Two of these carry the top of a bedside cart, one from each runner of its base. Measure from the runner's axis at the foot.

- Foot: welded on top of a runner, a round tube of 30 mm outside diameter.
- Head: welded between two upright plates whose inner faces are 30 mm apart. They hold a horizontal arm, 30 mm in diameter and parallel to the runner, with its axis 340 mm inward and 639 mm up. The plates reach 82 mm below that axis; 56 mm below it they reach 86 mm to each side.
- The arm itself must stay clear, and the opposite upright comes in from the other side.
- Load on each: 175 N downward at the arm's axis, plus 49 N m from the top's overhang along the runner.
- 2,400 a year, wiped with disinfectant.

A 30 mm tube fills the gap between the plates exactly, so both can be welded to its sides without packing. I take 30 × 1.5 mm in S235.

It rises vertically from the runner, then leans inward by 33° after one bend of 60 mm radius. The axis ends 295 mm inward and 625 mm up. That leaves it 45 mm short of the arm's centreline, with room for the opposite upright, while the tube still overlaps the plates.

Even if the opposite upright gave no sideways support, the downward load would bend the foot by 175 × 0.34 = 60 N m, square to the 49 N m from the overhang. Together they make 77 N m. With a section modulus of 912 mm³ that is 84 MPa, little over a third of yield.

A 30 mm hole saw notches the foot to sit on the runner. One bend and one notch need only a bender and a drilling jig.

The model, in CadQuery:

```python
"""Upright."""

from math import cos, radians, sin, tan
import cadquery as cq

CART_D, CART_WALL = 30, 1.5
RUNNER_Z = 121
FISHMOUTH = 5  # a notched tube ends this far short of its mate's axis
CRANK_Z, CRANK_R, CRANK_A, UPRIGHT_TOP = 292, 60, 33, 746
UPRIGHT_PATH = [(0, FISHMOUTH), (0, CRANK_Z - RUNNER_Z), ((UPRIGHT_TOP - CRANK_Z) * tan(radians(CRANK_A)), UPRIGHT_TOP - RUNNER_Z)]

start, corner, end = UPRIGHT_PATH
cut = CRANK_R * tan(radians(CRANK_A) / 2)
path = (
    cq.Workplane("XZ")
    .moveTo(*start)
    .lineTo(corner[0], corner[1] - cut)
    .tangentArcPoint(
        (corner[0] + cut * sin(radians(CRANK_A)), corner[1] + cut * cos(radians(CRANK_A))),
        relative=False,
    )
    .lineTo(*end)
)

mate = cq.Workplane("XZ").circle(CART_D / 2).extrude(CART_D, both=True)

result = (
    cq.Workplane("XY", origin=(0, 0, FISHMOUTH))
    .circle(CART_D / 2)
    .circle(CART_D / 2 - CART_WALL)
    .sweep(path)
    .cut(mate)
)
```
